The shaft takes a motor's torque through a clamped bush and hands it to a pinion. Datum: its axis, lower end at z 0, motor below; mm.
- Bush: 13.99 outside, 26 long, with a 17 flange under the shaft's end.
- Clamp ring: bore 19.02, z 1 to 11, must squeeze the bush through the shaft. A 2 mm pin, fixed in the ring, points inward at z 6 and should keep ring and bush on.
- Bearings: matched pair, 20 bore, z 16.5 to 34.5, inner rings 25.5 outside; a lock nut M20 x 1, 3.5 thick, sits on top.
- Pinion: shank 10.03 diameter, 12 long, pressed in from above; shoulder at z 38.5.
- Wheel, driven by the pinion: z 39.5 to 46.5. Its rim comes within 6.6 of the shaft's axis, so it turns over the shaft's end.
- The shaft enters from below through a 32 bore.

It carries 2.5 N·m at 1,500 rpm, with 350 N sideways at z 43 and 100 N of thrust. 1,200 a year.

One piece has to be springy at the bottom and stiff at the top. 42CrMo4 bar, bought at about 30 HRC, does both without later heat treatment. It is turned, its seats are ground true to each other, and it is slit last.

The socket is 14 mm wide and 26.5 mm deep, just longer than the bush. Two crossing 1 mm slits split the 19 mm sleeve into four fingers. Above z 7 the sleeve is necked to 18.4 mm, so the clamp bears only on the free ends, which bend easily. The slits end in 2 mm round holes, 0.5 mm short of the collar. A 2.5 mm hole lets the pin through.

A 24 mm collar stops the lower inner ring and still passes the 32 mm bore. At the top of the upper bearing come a relief groove and then the M20 x 1 thread.

The pinion's press fit swells the shaft, so the upper journal is ground 0.015 mm under size.

CAD program (FreeCAD, mm):

```python
"""Input shaft. Origin: its axis at the mouth of the socket.

Names in _Z, PAIR_BOTTOM and PAIR_TOP are heights from the motor's face, 6 mm below the origin.
"""

import FreeCAD as App
import Part
from FreeCAD import Vector

ADAPTER_H = 22
BLOCK_H = 20
MOUNT_Z = ADAPTER_H + BLOCK_H  # top of the block that holds the bearings
EDGE = 0.3  # edge break
LEAD = 0.5  # lead-in of seats and spigots
RELIEF_W, RELIEF_DEPTH = 1.5, 0.3  # run-out for the grinding wheel at a shoulder
FINE_PITCH = 1  # of the lock nut's thread
WHEEL_W = 7
MESH_Z = 49  # middle of the wheel's face
LIP = 1.5  # shoulder over the upper bearing
CLAMP_Z = 12
BEARING_D = 20
BEARING_W = 9
PAIR_Z = MOUNT_Z - LIP - BEARING_W  # where the two bearings meet
PAIR_BOTTOM, PAIR_TOP = PAIR_Z - BEARING_W, PAIR_Z + BEARING_W
THREAD_RELIEF_W = 1.5 * FINE_PITCH
NUT_RELIEF_D = BEARING_D - 1.5
SOCKET_Z, SOCKET_D, SOCKET_DEPTH, SLEEVE_D = 6, 14, 26.5, 19
SLIT_W, SLIT_L, GRIP_L = 1, 13.5, 7  # the clamp bears on the first half of the fingers only, so that they are free to close
SLIT_END_D = 2  # the slits end in round holes, short of the collar
COLLAR_D, COLLAR_W = 24, 2.5
SHAFT_GAP = 1  # the shaft's end runs so far under the wheel; a narrow bearing pair lifts it by up to 0.5
PINION_MESH_H = SHAFT_GAP + WHEEL_W / 2  # from the pinion's shoulder to the middle of the mesh
PINION_Z = MESH_Z - PINION_MESH_H
SHANK_D = 10
SHANK_TIGHT = 0.03
SWELL = SHANK_TIGHT * SHANK_D / BEARING_D  # the upper journal is ground so much under size, and the pinion swells it to js5
CLAMP_W = 10
CLAMP_PIN_HOLE_D = 2.5

SLEEVE_L = CLAMP_Z + CLAMP_W / 2 - EDGE - SOCKET_Z  # the clamp ring's chamfer stops on the cone at the fingers' root
CLAMP_PIN_H = CLAMP_Z - SOCKET_Z
COLLAR_TOP, PAIR_H = PAIR_BOTTOM - SOCKET_Z, PAIR_Z - SOCKET_Z
NUT_THREAD_START = PAIR_TOP + LEAD - SOCKET_Z
JOURNAL_END = NUT_THREAD_START - THREAD_RELIEF_W
SHAFT_L = PINION_Z - SOCKET_Z

# half section at (diameter, height), up the outside and down the bore
half = [
    (SOCKET_D + 2 * EDGE, 0),
    (SLEEVE_D - 2 * EDGE, 0),
    (SLEEVE_D, EDGE),
    (SLEEVE_D, GRIP_L),
    (SLEEVE_D - 2 * RELIEF_DEPTH, GRIP_L),
    (SLEEVE_D - 2 * RELIEF_DEPTH, SLEEVE_L),
    (SLEEVE_D, SLEEVE_L),
    (BEARING_D, SLEEVE_L + LEAD),
    (BEARING_D, COLLAR_TOP - COLLAR_W),
    (COLLAR_D - 2 * EDGE, COLLAR_TOP - COLLAR_W),
    (COLLAR_D, COLLAR_TOP - COLLAR_W + EDGE),
    (COLLAR_D, COLLAR_TOP - EDGE),
    (COLLAR_D - 2 * EDGE, COLLAR_TOP),
    (BEARING_D - 2 * RELIEF_DEPTH, COLLAR_TOP),
    (BEARING_D - 2 * RELIEF_DEPTH, COLLAR_TOP + RELIEF_W),
    (BEARING_D, COLLAR_TOP + RELIEF_W),
    (BEARING_D, PAIR_H),
    (BEARING_D - SWELL, PAIR_H),
    (BEARING_D - SWELL, JOURNAL_END),
    (NUT_RELIEF_D, JOURNAL_END),
    (NUT_RELIEF_D, NUT_THREAD_START),
    (BEARING_D, NUT_THREAD_START),
    (BEARING_D, SHAFT_L - LEAD),
    (BEARING_D - 2 * LEAD, SHAFT_L),
    (SHANK_D + 2 * EDGE, SHAFT_L),
    (SHANK_D, SHAFT_L - EDGE),
    (SHANK_D, SOCKET_DEPTH),
    (SOCKET_D, SOCKET_DEPTH),
    (SOCKET_D, EDGE),
]
points = [Vector(d / 2, 0, z) for d, z in half]
profile = Part.Face(Part.makePolygon(points + points[:1]))
shaft = profile.revolve(Vector(0, 0, 0), Vector(0, 0, 1), 360)

slit_h = SLIT_L - SLIT_END_D / 2
for angle in (0, 90):
    slit = Part.makeBox(COLLAR_D, SLIT_W, slit_h, Vector(-COLLAR_D / 2, -SLIT_W / 2, 0))
    slit_end = Part.makeCylinder(SLIT_END_D / 2, COLLAR_D, Vector(COLLAR_D / 2, 0, slit_h), Vector(-1, 0, 0))
    for tool in (slit, slit_end):
        tool.rotate(Vector(0, 0, 0), Vector(0, 0, 1), angle)
        shaft = shaft.cut(tool)

pin_hole = Part.makeCylinder(CLAMP_PIN_HOLE_D / 2, SLEEVE_D, Vector(0, 0, CLAMP_PIN_H), Vector(0, -1, 0))
shaft = shaft.cut(pin_hole)

result = shaft.removeSplitter()
Part.show(result)
```
